Please design the piece that carries torque from a mower's drive shaft into its plastic wheel: 4.5 N m at peak, both ways, in wet grass.

Distances run outward along the shaft from the outermost line of its drive pin.
- Shaft: 8 mm. The hardened pin, 3 x 16 mm, crosses it at −1.5.
- Wheel: a hexagonal socket, 19 mm across flats, open inward and ending at +8. From there a 13 mm hole runs through the wheel to +11 and through its trim cap to +13.6. For a press fit, the wheel's socket and hole are made 0.08 mm smaller than this; the cap's hole is 0.2 mm larger.
- Outside: a 16 mm washer and an M8 nut press inward at +13.6. Their clamping force must not pass through plastic.
- Inside: the fixed bearing housing ends at −6.

The wheel must come off with the nut alone. Yearly need: 40,000.

The clamping force has to run from washer to pin in metal, so the hub is a steel sleeve that fills the whole length from pin to washer. It is 13 mm across outside and 8.1 mm inside, and ends at +13.6, level with the trim cap.

Its inner part is a 19 mm hexagon from −4.5 to +8, pressed into the wheel. A groove 3.1 mm wide across its inner end drops over the pin. I turn the groove toward two corners of the hexagon, where metal closes both its ends and the pin cannot creep out. At 4.5 N m each half of the pin pushes with about 4,500 / 12 = 375 N.

Milling hexagon and groove 40,000 times would cost too much. Pressing and sintering steel powder forms both at once, since nothing undercuts the press stroke. Blackening gives some protection from rust.

The model, in CadQuery:

```python
"""Wheel hub. The nut clamps it on the drive pin, steel on steel; its hexagon drives the wheel, which lies between its shoulder and the washer. z runs outward, and the outermost line of the drive pin is at z = 11"""

import math
import cadquery as cq

WEB_Z = 11
HUB_Z = 22
WHEEL_WALL = 3
HEX_FLATS = 19
HEX_FOOT = 6.5
SLEEVE_D = 13
HUB_PLAY = 0.1
CAP_FLOOR = 2.6
SHAFT_D = 8
DRIVE_PIN = (3, 16)


def pin_seat(foot):
    """Across the hub's inner end: its round floor lies on the drive pin."""
    r, half = DRIVE_PIN[0] / 2 + HUB_PLAY / 2, DRIVE_PIN[1] / 2 + 0.2
    return (
        cq.Workplane("XY", origin=(0, 0, foot))
        .box(2 * half, 2 * r, WEB_Z - foot, centered=(True, True, False))
        .edges("|X and >Z")
        .fillet(r - 0.05)
    )


part = (
    cq.Workplane("XY", origin=(0, 0, HEX_FOOT))
    .polygon(6, 2 * HEX_FLATS / math.sqrt(3))
    .extrude(HUB_Z - WHEEL_WALL - HEX_FOOT)
    .edges("|Z")
    .fillet(1)
    .faces(">Z")
    .workplane()
    .circle(SLEEVE_D / 2)
    .extrude(WHEEL_WALL + CAP_FLOOR)
    .faces(">Z")
    .workplane()
    .hole(SHAFT_D + HUB_PLAY)
    .cut(pin_seat(0))
)

result = part
```
